- This closes the rear of a servo motor over its encoder and carries the feedback connector. Coolant spray outside, IP65; the metal it sits on reaches 100 °C.
- Datum: the motor's rear face and axis, rearward positive, mm.
- A spigot on that face is 113 across and 7 high. An O-ring of 3 mm cord sits in it, in a groove 109 across, centred at 3.3.
- Four M4 threads on a 130 circle, from 61.5° in steps of 90°.
- Two clocking holes, 3.3 across and 3.5 deep, at radius 45, at 45° and 135°.
- Connector on the 0° side: 21 square flange, screws 15.5 apart, body 12.8. Its seat is 53 from the axis, centred at 22.
- Inside: encoder 68 across at the foot, a board 54 across at 23 to 24.6, loose leads up to 33.
- Room: 58 long, within the motor's outline: a 130 square with flats 71 wide, its four corners cut in to 64 from the axis to clear the mounting bolts. 50,000 a year.

The screws can't be trusted to press a plastic rim evenly, so the cover seals radially. Its bore is about 113.5 mm at the O-ring, which leaves 2.27 mm for the 3 mm cord: a squeeze of 24 %. A tapered mouth leads the ring in.

I mould it in PBT-GF30 V0, with 2.8 mm walls, a 1.8 mm skirt and draft throughout. The screws lie outside the seal. They clamp on pressed-in metal sleeves 3 mm long, so the hot plastic doesn't creep under their heads. Two moulded dowels let it fit only one way.

A low drum covers the spigot. A narrower cap rises to 39 mm, which leaves 3.2 mm above the leads. A square tower on its side brings a flat seat out to the connector; a slide forms this seat and its holes. Small ribs behind the screw holes keep them blind, so no water enters there.

CAD program (CadQuery, mm):

```python
"""Encoder cover. z runs rearward along the motor's axis; the motor's rear face, the brief's zero, lies at z = BACK_Z."""

import math
import cadquery as cq

FRAME = 130
FLAT = 71
VALLEY_SLOPE = 23
VALLEY_RADIUS = 18
LOBE_RADIUS = 3
BACK_Z = 127
RIM_Z = 132
CAP_Z = 166
TIE_ANGLE = 28.5
COVER_INSET, COVER_DRAFT = 0.75, 1.5
COVER_T, SKIRT_T = 2.8, 1.8
DRUM_BORE, DRUM_Z, DRUM_RADIUS, DRUM_DRAFT = 113.6, 137.2, 3.2, 0.5  # the step that takes the spigot and its O-ring
DRUM_LEAD_IN = (0.9, 1.6)  # across and along
CAP_R, CAP_RADIUS = 39.5, 7
TOWER_X, TOWER_W, TOWER_Z, TOWER_RADIUS = 52, 34, 164, 4
COVER_CIRCLE, COVER_BORE, COVER_BOSS = 130, 8, 12
SLEEVE = (6, 4.4, 3)  # it takes the screw's load off the plastic: outside, inside, length
COVER_HOLE, COVER_SEAT_Z = SLEEVE[0] - 0.05, BACK_Z + SLEEVE[2]
DOWEL_R = 45
DOWEL_ANGLES = (45, 135)
DOWEL_D = 3
DOWEL_H = 2.5
FEEDBACK_X = 53
FEEDBACK_Z = 149
FEEDBACK_FLANGE = 21
FEEDBACK_HOLES = 15.5
FEEDBACK_BORE = 13
FEEDBACK_PILOT = 1.8
PILOT_DEPTH, BACKING_X, BACKING = 5.1, 48, (3.2, 4.8)  # ribs behind the screws keep their holes blind


def tan(degrees):
    return math.tan(math.radians(degrees))


def polar(radius, degrees):
    return radius * math.cos(math.radians(degrees)), radius * math.sin(math.radians(degrees))


def pattern(circle, start, count=4):
    return [polar(circle / 2, start + 360 * k / count) for k in range(count)]


def square_pattern(pitch):
    return [(i * pitch / 2, j * pitch / 2) for i, j in ((1, 1), (-1, 1), (-1, -1), (1, -1))]


COVER_SPOTS = pattern(COVER_CIRCLE, 90 - TIE_ANGLE)
DOWEL_SPOTS = [polar(DOWEL_R, angle) for angle in DOWEL_ANGLES]
FEEDBACK_FACE = cq.Plane((FEEDBACK_X, 0, FEEDBACK_Z), xDir=(0, 1, 0), normal=(1, 0, 0))


def level(z):
    return cq.Workplane("XY", origin=(0, 0, z))


def body_corners(inset):
    """The twelve corners (x, y, radius) of the body's outline."""
    half = FRAME / 2 - inset
    flat = FLAT / 2 - inset * tan(45 - VALLEY_SLOPE / 2)
    valley = (flat + half * tan(VALLEY_SLOPE)) / (1 + tan(VALLEY_SLOPE))
    lobe = max(LOBE_RADIUS - inset, 1)
    quarter = [(half, flat, lobe), (valley, valley, VALLEY_RADIUS + inset), (flat, half, lobe)]
    return [(*turned(x, y, 90 * k), r) for k in range(4) for x, y, r in quarter]


def turned(x, y, degrees):
    c, s = polar(1, degrees)
    return x * c - y * s, x * s + y * c


def outline(corners):
    """A sketch from corners (x, y) or (x, y, fillet), counter-clockwise."""
    points = [c[:2] for c in corners]
    face = cq.Sketch().polygon(points + points[:1])
    for x, y, radius in [c for c in corners if len(c) == 3]:
        face = face.vertices(cq.selectors.NearestToPointSelector((x, y, 0))).fillet(radius).reset()
    return face


def cone(d, depth, draft):
    """A boss or core pin that starts d wide on z = 0 and narrows toward +z."""
    return cq.Solid.makeCone(d / 2, d / 2 - depth * tan(draft), depth)


def facing_front(spots, z):
    plane = cq.Plane((0, 0, z), xDir=(1, 0, 0), normal=(0, 0, -1))
    return cq.Workplane(plane).pushPoints([(x, -y) for x, y in spots])


def cap_shape(wall):
    """The drum and the cap with its connector tower; with a wall, the room inside."""
    foot = DRUM_Z - COVER_T
    drum = (
        level(BACK_Z)
        .eachpoint(cone(DRUM_BORE + 2 * (COVER_T - wall), DRUM_Z - wall - BACK_Z, DRUM_DRAFT), True)
        .faces(">Z").edges().fillet(DRUM_RADIUS - wall)
    )
    cap = (
        level(foot)
        .eachpoint(cone(2 * (CAP_R - wall), CAP_Z - wall - foot, COVER_DRAFT), True)
        .faces(">Z").edges().fillet(CAP_RADIUS - wall)
    )
    width = TOWER_W - 2 * wall
    tower = (
        cq.Workplane("XY", origin=(TOWER_X - TOWER_W / 2, 0, foot))
        .placeSketch(cq.Sketch().rect(width, width).vertices().fillet(TOWER_RADIUS + 1.5 - wall))
        .extrude(TOWER_Z - wall - foot, taper=COVER_DRAFT)
        .faces(">Z").edges().fillet(TOWER_RADIUS - wall)
    )
    return drum.union(cap).union(tower)


under, ceiling, bore, seat = RIM_Z - COVER_T, DRUM_Z - COVER_T, DRUM_BORE / 2, FEEDBACK_FLANGE / 2 + 0.2
outside, inside = cap_shape(0), cap_shape(COVER_T)

cover = (
    level(BACK_Z)
    .placeSketch(outline(body_corners(COVER_INSET)))
    .extrude(RIM_Z - BACK_Z, taper=COVER_DRAFT)
    .faces(">Z").edges().fillet(1)
)
cover = cover.cut(
    level(BACK_Z)
    .placeSketch(outline(body_corners(COVER_INSET + SKIRT_T)))
    .extrude(under - BACK_Z, taper=COVER_DRAFT)
)

# the screws' bosses
cover = cover.union(facing_front(COVER_SPOTS, under).eachpoint(cone(COVER_BOSS, under - BACK_Z, 2), True))
cover = cover.union(outside)

# seat of the feedback connector
seat_foot = DRUM_Z - 1 - FEEDBACK_Z
cover = cover.union(
    cq.Workplane(FEEDBACK_FACE)
    .placeSketch(outline([(-seat - 0.6, seat_foot), (seat + 0.6, seat_foot), (seat, seat, 2.5), (-seat, seat, 2.5)]))
    .extrude(-COVER_T - 0.2)
)
cover = cover.cut(inside)

across, along = DRUM_LEAD_IN
cover = cover.cut(level(BACK_Z).eachpoint(cq.Solid.makeCone(bore + across, bore - across, 2 * along), True))

# two dowels clock it
cover = cover.union(
    facing_front(DOWEL_SPOTS, ceiling).eachpoint(cone(DOWEL_D + 0.4, ceiling - BACK_Z + DOWEL_H, 1.2), True)
)

roof = TOWER_Z - COVER_T + 0.5
cover = cover.union(
    cq.Workplane("XY", origin=(BACKING_X, 0, roof))
    .rarray(1, FEEDBACK_HOLES, 1, 2)
    .rect(*BACKING)
    .extrude(FEEDBACK_Z - FEEDBACK_HOLES / 2 - BACKING[1] / 2 - roof, taper=0.7)
)

cover = cover.cut(facing_front(COVER_SPOTS, RIM_Z).eachpoint(cone(COVER_BORE, RIM_Z - COVER_SEAT_Z, 2), True))
cover = cover.cut(facing_front(COVER_SPOTS, RIM_Z).circle(COVER_HOLE / 2).extrude(RIM_Z - BACK_Z))

inward = cq.Workplane(cq.Plane((FEEDBACK_X, 0, FEEDBACK_Z), xDir=(0, 1, 0), normal=(-1, 0, 0)))
cover = cover.cut(inward.eachpoint(cone(FEEDBACK_BORE + 0.3, PILOT_DEPTH + 2, 1), True))
cover = cover.cut(
    inward.pushPoints(square_pattern(FEEDBACK_HOLES)).eachpoint(cone(FEEDBACK_PILOT, PILOT_DEPTH, 0.6), True)
)

result = cover
```
